- Forms an upright edge of a rover's box-shaped body, and joins the two wall panels that meet there.
- Datum: the sharp edge where the walls' outer faces would meet.
- Panels: 1.5 mm thick. Each stops 6.2 mm short of the edge.
- One M3 screw comes through each panel, 12 mm from the edge, at half height.
- Corner pieces above and below leave 206 mm between them.
- People brush against this edge and lean on the walls: 100 N at most.
- Indoor use, dry sand.
- Eight a year.

Eight short pieces a year call for a saw and a drilling jig, so I cut the post from 6063 edge profile. It is 205.6 mm long, which leaves 0.2 at each corner piece.

The profile has a bead of 6 x 6 mm that fills the gap between the panels. It stands flush with their outer faces and leaves 0.2 mm beside each, and a 2 mm chamfer takes off the edge that people touch. Two legs, set back by the panels' 1.5 mm, run behind the walls to 18 mm from the edge. The screw line at 12 so has 6 mm of leg on both sides.

The legs are 3 mm thick, six turns of an M3 thread. That is enough for a panel screw, and no loose nuts have to be held inside a closed box. Each leg has its one threaded hole at half length, so the post can be fitted either end up.

The model, in build123d:

```python
"""Post."""

from collections import namedtuple
from build123d import *

PITCH = {3: 0.5, 4: 0.7, 5: 0.8, 6: 1.0, 8: 1.25}
TAP_DRILL = {3: 2.5, 4: 3.3, 5: 4.2, 6: 5.0, 8: 6.8}
CLEARANCE = {3: 3.4, 4: 4.5, 5: 5.5, 6: 6.6, 8: 9.0}
COUNTERBORE = {3: 6, 4: 8, 5: 10, 6: 11, 8: 16}
SINK = 2.24  # ISO 10642 head over the thread's diameter
DRILL_POINT = 0.3  # height of a 118 degree point over its diameter
Holes = namedtuple("Holes", "kind size face spots depth blind head ream", defaults=(False, 0, False))


def grid(xs, ys):
    return [(x, y) for x in xs for y in ys]


def flank(way, at):
    """An upright face that looks along (x, y) = way; its y is the piece's z."""
    return Plane((way[0] * at, way[1] * at, 0), x_dir=(-way[1], way[0], 0), z_dir=(*way, 0))


def drilled_depth(holes):
    """Depth of the full diameter: a blind thread has three pitches of hole under it."""
    return holes.depth + 3 * PITCH[holes.size] if holes.kind == "tap" and holes.blind else holes.depth


BODY_H = 262
PANEL_T = 1.5
BEAD = 6
BEAD_CHAMFER = 2
RAIL_LEG = 18
RAIL_T = 3
PANEL_GAP = 0.2
SCREW_LINE = 12  # panel screws, in from the body's edges
CORNER_H = 28


def outline(points, plane=Plane.XZ):
    """A closed sketch through the points; on the default plane they are (radius, z) of a turned piece."""
    with BuildSketch(plane) as sketch:
        with BuildLine():
            Polyline(*points, close=True)
        make_face()
    return sketch.sketch


def hole_section(holes):
    """Half section of one hole, from its mouth at z = 0 down."""
    deep, size = drilled_depth(holes), holes.size
    r = {"tap": TAP_DRILL.get(size) if holes.blind else size, "plain": size}.get(holes.kind, CLEARANCE.get(size)) / 2
    if holes.kind == "tap" and holes.blind:
        mouth = [(size / 2, 0), (size / 2, -holes.depth), (r, -holes.depth)]
    elif holes.kind == "sink":
        mouth = [(SINK * size / 2, 0), (r, r - SINK * size / 2)]
    elif holes.kind == "bore":
        mouth = [(COUNTERBORE[size] / 2, 0), (COUNTERBORE[size] / 2, -holes.head), (r, -holes.head)]
    elif holes.head:
        mouth = [(r + holes.head, 0), (r, -holes.head)]
    else:
        mouth = [(r, 0)]
    return [(0, 0), *mouth, (r, -deep), (0, -deep - holes.blind * DRILL_POINT * 2 * r)]


def mouths(holes, sunk=0):
    """The place of each hole, z out of the metal."""
    return [holes.face.location * Pos(x, y, -sunk) for x, y in holes.spots]


def drilling(*rows):
    """The metal that these rows of holes take away."""
    cuts = []
    for holes in rows:
        with BuildPart() as one:
            revolve(outline(hole_section(holes)), axis=Axis.Z)
        cuts += [place * one.part for place in mouths(holes)]
    return cuts


RAIL_IN = PANEL_T + RAIL_T
RAIL_SECTION = [(BEAD_CHAMFER, 0), (BEAD, 0), (BEAD, PANEL_T), (RAIL_LEG, PANEL_T), (RAIL_LEG, RAIL_IN), (RAIL_IN + 2, RAIL_IN),
                (RAIL_IN, RAIL_IN + 2), (RAIL_IN, RAIL_LEG), (PANEL_T, RAIL_LEG), (PANEL_T, BEAD), (0, BEAD), (0, BEAD_CHAMFER)]
Rail = namedtuple("Rail", "length wall lid")  # screws in the leg along y, and in the leg along x
POST = Rail(BODY_H - 2 * (CORNER_H + PANEL_GAP), [0], [0])


def rail_holes(sizes):
    return (Holes("tap", 3, flank((-1, 0), -PANEL_T), grid([-SCREW_LINE], sizes.wall), RAIL_T),
            Holes("tap", 3, flank((0, -1), -PANEL_T), grid([SCREW_LINE], sizes.lid), RAIL_T))


sizes = POST

with BuildPart() as piece:
    extrude(outline(RAIL_SECTION, Plane.XY), sizes.length / 2, both=True)
    add(drilling(*rail_holes(sizes)), mode=Mode.SUBTRACT)

result = piece.part
```
